A 13 kg NEMA 56C motor hangs upright under two bearers in a sander's cabinet and needs a plate between them, 1,500 a year. From the spindle axis and the bearers' underside, one bearer covers 55 to 86 mm toward the door, the last 3 mm being a flange that hangs 18 mm below the underside, bent with a 3 mm inside radius, and has 14 mm holes at 70 mm, 59 mm either side; the other begins 142 mm the opposite way, with M10 nuts at 156 mm, 25 mm either side. The bearers only carry weight and 10 N m of starting torque, while a tube of 58.95 mm diameter, reaching 6 mm below their underside, must centre the motor by its 114.3 mm spigot, 3.5 mm high, with four 3/8-16 threads on a 149.2 mm circle in its 165 mm face; gear oil that may drip down the tube has to leave outside the motor, and the plate comes out between walls 222 mm apart.

Centring comes first, so the 59 mm bore for the tube and the 114.35 mm register for the motor are milled in one set-up. With 0.05 mm of play in each, the motor's axis stays within 0.05 mm of the tube's. The bolts mustn't fight that: M10 screws pass 14 mm holes, in the near bearer and in the plate's tail, and are tightened where the plate then stands. Toward the door a bearer that ends at 86 mm doesn't allow that play of 2 mm: the plate's edge stands at 80 mm, just where the bearer's bend begins, so a shift of 2 mm would put the plate's upper corner 0.8 mm into the bend, and the screws would push the plate off centre. The motor is stopped sooner still: its face reaches 82.5 mm, and the bearer's flange, 0.5 mm further out, hangs 6 mm below that face. A chamfer on the plate would clear the bend but not the flange, so the bearer's designer is asked to take the bearer 3 mm further toward the door, to 89 mm, with its holes where they are. Its bend then begins at 83 mm and its flange at 86 mm, clear of the shifted plate at 82 mm and the shifted motor at 84.5 mm. The plate is drawn for that bearer; under one that ends at 86 mm, the motor has only 0.5 mm toward the door and can be held off centre.

The plate is S235, laser cut and blackened, and 12 mm thick: 6 mm for the tube, 1 mm of air and a 5 mm register. The motor's screw heads are sunk 6 mm, because two of them lie partly under a bearer.

A groove 12 mm wide and 7 mm deep crosses the underside. It is deeper than the register, so oil runs out over the spigot to both edges. It leaves 5 mm of plate, where the motor's weight gives at most 90 N × 70 / (85 × 5² / 6) = 18 MPa.

The model, in build123d:

```python
"""Motor plate. Its underside is z = 0, 12 mm below the bearers' underside; the spindle axis is z, and x points to the door.

Its register takes the motor, and its bore the foot of the tube. Gear oil that drips down the tube runs out of both ends of the groove, outside the motor.
"""

from math import cos, radians, sin, tan
from build123d import *

SIDES = (1, -1)
UP = (0, 0, 1)
MOTOR_PLATE_T, REGISTER_DEPTH, REGISTER_PLAY, FLOAT_HOLE = 12, 5, 0.05, 14
PLATE_BOLTS = [(70, sy * 59) for sy in SIDES]
FAR_BOLTS = [(-156, sy * 25) for sy in SIDES]  # driven from below, behind the motor
MOTOR_PLATE_Y, MOTOR_PLATE_TAIL, WEEP_W, WEEP_DEPTH = 72, -176, 12, 7
MOTOR_SPIGOT = 114.3
MOTOR_CIRCLE = 149.2
MOTOR_HOLE = 10.5
MOTOR_SINK = 18
MOTOR_SINK_DEPTH = 6
LANTERN_D = 59


def outline(plane, points):
    """A polygon on a plane; a third number rounds that corner."""
    with BuildSketch(plane) as sketch:
        turn = sum(a[0] * b[1] - b[0] * a[1] for a, b in zip(points, points[1:] + points[:1]))
        Polygon(*[p[:2] for p in (points if turn > 0 else points[::-1])], align=None)
        for u, v, *radius in points:
            if radius and radius[0] > 0:
                fillet(sketch.vertices().sort_by_distance((u, v, 0))[0], radius[0])
    return sketch.sketch


def both_halves(points):
    """A symmetric outline from its right half, given from front to back."""
    return points + [(-u, *rest) for u, *rest in points[::-1] if u]


def polar(radius, angle):
    return radius * cos(radians(angle)), radius * sin(radians(angle))


def block(x0, x1, y0, y1, z0, z1, mode=Mode.ADD):
    with Locations(((x0 + x1) / 2, (y0 + y1) / 2, (z0 + z1) / 2)):
        Box(abs(x1 - x0), abs(y1 - y0), abs(z1 - z0), mode=mode)


def bosses(diameter, places, way, length, draft=0, mode=Mode.ADD):
    """Round bosses that start at each place and run the given way."""
    standing = (Align.CENTER, Align.CENTER, Align.MIN)
    with Locations(*[Plane(place, z_dir=way) for place in places]):
        if draft:
            Cone(diameter / 2, diameter / 2 - length * tan(radians(draft)), length, align=standing, mode=mode)
        else:
            Cylinder(diameter / 2, length, align=standing, mode=mode)


def holes(diameter, places, way, depth):
    bosses(diameter, places, way, depth, mode=Mode.SUBTRACT)


def on(z, points):
    return [(x, y, z) for x, y in points]


MOTOR_SCREWS = [polar(MOTOR_CIRCLE / 2, 45 + 90 * k) for k in range(4)]
MOTOR_PLATE_PLAN = [(x, y, r) for y, x, r in both_halves([(MOTOR_PLATE_Y, 80, 10), (MOTOR_PLATE_Y, -70, 40), (40, MOTOR_PLATE_TAIL, 10)])]

with BuildPart() as plate:
    extrude(outline(Plane.XY, MOTOR_PLATE_PLAN), MOTOR_PLATE_T)
    holes(MOTOR_SPIGOT + REGISTER_PLAY, [(0, 0, 0)], UP, REGISTER_DEPTH)  # NEMA 56C register
    holes(LANTERN_D, [(0, 0, 0)], UP, MOTOR_PLATE_T)
    block(-WEEP_W / 2, WEEP_W / 2, -MOTOR_PLATE_Y, MOTOR_PLATE_Y, 0, WEEP_DEPTH, Mode.SUBTRACT)
    holes(10, on(0, PLATE_BOLTS), UP, MOTOR_PLATE_T)
    holes(FLOAT_HOLE, on(0, FAR_BOLTS), UP, MOTOR_PLATE_T)
    with Locations(*on(MOTOR_PLATE_T, MOTOR_SCREWS)):
        CounterBoreHole(MOTOR_HOLE / 2, MOTOR_SINK / 2, MOTOR_SINK_DEPTH)

result = plate.part
```
